- Tilts a water-jet tool and feeds it with water at 2,500 bar.
- Datum: the tool's centre plane; x runs along the tilt axis.
- Worm wheel: 13 mm hexagon bore, x −37.5 to −22.5; up to 38 N m.
- Supports: 12 mm bush at −43.7 to −37.7; 16 mm bores at −22.3 to −14.5 and 18 to 30.
- Gear case: from −49, with an 11 mm bore, to −14.5, with the 16 mm bore; both must be sealed.
- Tool block: 17 mm hexagon, −13.5 to 12. A pipe with a cone tip takes the water at x 0, square to the axis.
- Water enters at 56, between two rotary seals for an 8 mm shaft, at 48 to 52 and 60 to 64; the bore between them is 11.3 mm. A gland with an 8 mm bore fills 30.5 to 48. The block round them ends at 73; its bore is closed at 71 and has a weep hole at 69.5.
- Recoil: 600 N across the axis at x 0.
- No jet-water joint may lie inside the gear case.
- 20 a year.

Water has to travel from x 56 to the tool, so the shaft is drilled through at 3.5 mm. Both ends of the bore close with cone plugs. The left one lies beyond the seals and the right one at the case's outer end, so a leak at either stays out of the gear case.

The 8 mm nose is the critical wall. At 250 MPa inside, its bore sees about 370 MPa of hoop stress. Stainless 420, hardened, has ample yield for that and gives seals and bushes a ground surface. Fatigue at the cross holes is still to be tested.

Both seals run on the same diameter, so the water's end thrust cancels. At the inlet the block's bore leaves 1.7 mm round the nose, through which it flows to the cross hole. A waist of 7.2 mm there keeps the hole's edges off the inner seal when the nose is pushed through.

Hexagons pass the torque to wheel and tool without keys; 38 N m gives about 90 MPa at the end of the smaller one. A 22 mm collar stops the tool block. The right end steps down to 10.8 mm, so its sealing ring passes the 12 mm bush unsqueezed. The piece is turned, its hexagons are milled, and the running surfaces are ground after hardening.

The part in build123d (millimetres):

```python
"""Spindle. The tilt shaft and water swivel in one; z is the brief's x, and the tool's pipe lies toward the program's +x. The swivel's seals run on its thin nose, which keeps their drag low.
Both its ends lie outside the gear case, so that a plug that seeps is seen and can be tightened. The end seal is smaller than the journal, and passes the 12 mm bush unsqueezed."""

from build123d import *

WORM_WHEEL_W = 15
HEX_PRESS = 0.04
LEAD_IN = 0.4
PIN_PLAY = 0.04  # a pin's journal is ground so far under the bore that its bush has once it is pressed in
GROOVE_DEPTH = 1.2
COLLAR_IN = 18
WRIST_IN = -14.5
WRIST_BOSS_END = -49
WORM_Y = -30
WRIST_BUSH = (12, 16, 6)
BLOCK_IN = -13.5
BLOCK_OUT = 13
SPINDLE_D = 16
SPINDLE_HEX = 17
WHEEL_HEX = 13
PORT_Y = 56
SPINDLE_END = 69.5
SWIVEL_D = 8
SPINDLE_BORE = 3.5
PLUG_SEAT = 6.8
GLAND_Y = 30
SPINDLE_START = WRIST_BOSS_END
END_SEAL_Y = -46.5
END_SEAL_BORE = 11
WRIST_BUSH_Y = WORM_Y - WORM_WHEEL_W / 2 - WRIST_BUSH[2] - 0.2
LEFT = (1, 0, 0)
BACK = (0, 1, 0)
DOWN = (0, 0, -1)
CUT = Mode.SUBTRACT


def facing(origin, way, x=None):
    """A place whose z points along way."""
    return Plane(origin, x_dir=x or (BACK if abs(way[0]) > 0.9 else LEFT if not way[0] else Vector(way).cross(Vector(0.0, 0.0, 1.0))), z_dir=way).location


def at_z(z):
    return Plane.XY.offset(z)


def section(*rows):
    """The half section of a turned piece. A row is (diameter, z), or (diameter, z, chamfer)."""
    corners, points = [Vector(r[0] / 2, 0, r[1]) for r in rows], []
    for k, (row, p) in enumerate(zip(rows, corners)):
        points += [p + (q - p).normalized() * row[2] for q in (corners[k - 1], corners[(k + 1) % len(rows)])] if len(row) > 2 else [p]
    return Face(Wire.make_polygon(points))


def bore(places, *rows):
    """Holes at places, whose z points out of the piece. The rows (diameter, z) run from the mouth to the bottom."""
    rows = [(0, rows[0][1]), *rows, *([(0, rows[-1][1])] if rows[-1][0] else [])]
    with Locations(*places):
        add(Solid.revolve(section(*rows), 360, Axis.Z), mode=CUT)


def plain(places, d, depth, start=0):
    bore(places, (d, -start), (d, -start - depth))


def hexagon_flats(flats, z0, z1):
    """Mills a length of a shaft to a hexagon."""
    with BuildSketch(at_z(z0)) as waste:
        Circle(flats)
        RegularPolygon(flats / 2, 6, major_radius=False, rotation=30, mode=CUT)
    extrude(waste.sketch, amount=z1 - z0, mode=CUT)


SPINDLE_PLUGS = [Location((0, 0, SPINDLE_END)), facing((0, 0, SPINDLE_START), DOWN)]

wheel, d, journal, nose, groove = (WORM_Y - WORM_WHEEL_W / 2, WORM_Y + WORM_WHEEL_W / 2), SPINDLE_D - 0.04, WRIST_BUSH[0] - PIN_PLAY, SWIVEL_D - 0.03, WRIST_IN - 3.5
land, floor = END_SEAL_BORE - 0.2, END_SEAL_BORE - 2 * GROOVE_DEPTH
with BuildPart() as spindle:
    revolve(section((SPINDLE_BORE, SPINDLE_START), (land, SPINDLE_START, 0.5), (land, END_SEAL_Y - 1), (floor, END_SEAL_Y - 1), (floor, END_SEAL_Y + 1), (land, END_SEAL_Y + 1), (land, WRIST_BUSH_Y), (journal, WRIST_BUSH_Y, LEAD_IN),
                    (journal, wheel[0]), (15.2, wheel[0], 1.2), (15.2, wheel[1]), (d, wheel[1]), (d, groove - 1), (13.6, groove - 1), (13.6, groove + 1), (d, groove + 1),
                    (d, BLOCK_IN), (19.8, BLOCK_IN, 1), (19.8, BLOCK_OUT - 1), (22, BLOCK_OUT - 1), (22, COLLAR_IN - 0.5), (d, COLLAR_IN - 0.5), (d, GLAND_Y - 0.2, 0.5), (nose, GLAND_Y - 0.2),
                    (nose, PORT_Y - 3.5), (7.2, PORT_Y - 2.5), (7.2, PORT_Y + 2.5), (nose, PORT_Y + 3.5), (nose, SPINDLE_END, 0.6), (SPINDLE_BORE, SPINDLE_END)), Axis.Z)
    hexagon_flats(WHEEL_HEX + HEX_PRESS, *wheel)
    hexagon_flats(SPINDLE_HEX, BLOCK_IN, BLOCK_OUT - 1)
    bore(SPINDLE_PLUGS, (5, 0), (5, -5.5), (4.5, -5.5), (4.5, -PLUG_SEAT + 0.2), (SPINDLE_BORE, -PLUG_SEAT))  # a cone plug seats on each end of the bore
    bore([facing((SPINDLE_HEX / 2, 0, 0), LEFT)], (6.5, 0), (4, -1.25), (4, -SPINDLE_HEX / 2))
    plain([facing((SWIVEL_D / 2, 0, PORT_Y), LEFT)], 3, SWIVEL_D)

result = spindle.part
```
